This bracket carries the right half of a sheet-metal guard on a bag sealer. The guard weighs 0.6 kg and its centre of mass is 51 mm ahead of the vertical mounting plate. It should stay put when its screws are out, until someone lifts it off.

Take the plate's face and the guard's underside as datums. The plate is 4 mm steel with two M4 threads, 12 mm apart on a level line, 19 mm below the guard's underside. The guard has a 5 mm hole 28 mm ahead of the plate, midway between those threads, for an M4 screw from above. A moving belt runs 23 mm below the guard's underside, from 38 mm ahead onward; keep 10 mm off it. Someone may rest a hand on the guard's front edge, 73 mm out: allow 50 N, all on this bracket. Dry room, 3,000 a year.

The guard must rest on the bracket unscrewed, so the arm has to pass its centre of mass at 51 mm. I make it 58 mm long. The rest follows as a plain angle of 4 mm S235, laser-cut, bent once and zinc-plated.

The upright leg is 24 mm wide and weakest across its two screw holes: 15 x 4² / 6 = 40 mm³. A 50 N hand at 73 mm acts 71 mm ahead of its middle, so it sees 50 x 71 / 40 = 89 MPa, well within mild steel. The arm's underside stays 19 mm above the belt.

The leg reaches 25 mm down, 6 mm past the centres of its two 4.5 mm clearance holes. The same 4 mm also gives the guard's screw more than five turns of M4 thread directly in the arm, so there is no loose nut above the belts.

CAD program (build123d, mm):

```python
"""Guard support."""

import math
from build123d import *

CLEAR_M4 = 4.5
M4 = 4
PRESS_X = -164
GUARD_SCREWS = [(PRESS_X, 36), (178, 28)]
BRACKET_T = 4
BRACKET_DOWN = 19
BRACKET_PITCHES, BRACKET_EDGE, BRACKET_REACH = (24, 12), 6, 58  # they reach past the guard's centre of mass
FRONT, SIDE = Plane.XZ, Plane.YZ
CUT = Mode.SUBTRACT


def outline(points, plane=Plane.XY):
    """A closed sketch through corners (x, y) or (x, y, radius)."""
    corners = []
    for before, here, after in zip(points[-1:] + points[:-1], points, points[1:] + points[:1]):
        p, r = Vector(*here[:2]), here[2] if len(here) > 2 else 0
        u, v = (Vector(*before[:2]) - p).normalized(), (Vector(*after[:2]) - p).normalized()
        half = math.radians(u.get_angle(v)) / 2
        corners.append([p + u * r / math.tan(half), p + (u + v).normalized() * (r / math.sin(half) - r), p + v * r / math.tan(half)] if r else [p])
    area = sum(a[0] * b[1] - a[1] * b[0] for a, b in zip(points, points[1:] + points[:1]))
    corners = corners if area > 0 else [c[::-1] for c in corners[::-1]]
    with BuildSketch(plane) as sketch:
        with BuildLine():
            for corner, following in zip(corners, corners[1:] + corners[:1]):
                if len(corner) == 3:
                    ThreePointArc(*corner)
                if (corner[-1] - following[0]).length > 1e-6:
                    Line(corner[-1], following[0])
        make_face()
    return sketch.sketch


def folded(points, t, plane=Plane.XY):
    """The section of a sheet that lies to the left of a line of points; every bend has an inside radius of t."""
    line = [Vector(*p) for p in points]
    ways = [(b - a).normalized() for a, b in zip(line, line[1:])]
    near, far = [], []
    for p, u, v in zip(line, ways[:1] + ways, ways + ways[-1:]):
        turn = u.cross(v).Z
        q = p + Vector(-u.Y - v.Y, u.X + v.X) * (t / (1 + u.dot(v)))
        radii = (0, 0) if abs(turn) < 1e-9 else (2 * t, t) if turn > 0 else (t, 2 * t)
        near.append((p.X, p.Y, radii[0]))
        far.append((q.X, q.Y, radii[1]))
    return outline(near + far[::-1], plane)


def fold(points, t, start, end, plane=Plane.XY):
    extrude(folded(points, t, plane.offset(start)), end - start, dir=plane.z_dir)


def bosses(places, d, start, end, plane=Plane.XY, mode=Mode.ADD):
    with Locations(*[plane.location * Pos(a, b, (start + end) / 2) for a, b in places]):
        Cylinder(d / 2, abs(end - start), mode=mode)


def holes(places, d, start, end, plane=Plane.XY):
    bosses(places, d, start, end, plane, CUT)


def angle_bracket(reach, pitch):
    half = pitch / 2 + BRACKET_EDGE
    fold([(0, -BRACKET_DOWN - BRACKET_EDGE), (0, 0), (-BRACKET_REACH, 0)], BRACKET_T, -half, half, SIDE)
    holes([(s * pitch / 2, -BRACKET_DOWN) for s in (-1, 1)], CLEAR_M4, 0, BRACKET_T, FRONT)
    holes([(0, -reach)], M4, -BRACKET_T, 0)


with BuildPart() as part:
    angle_bracket(GUARD_SCREWS[1][1], BRACKET_PITCHES[1])

result = part.part
```
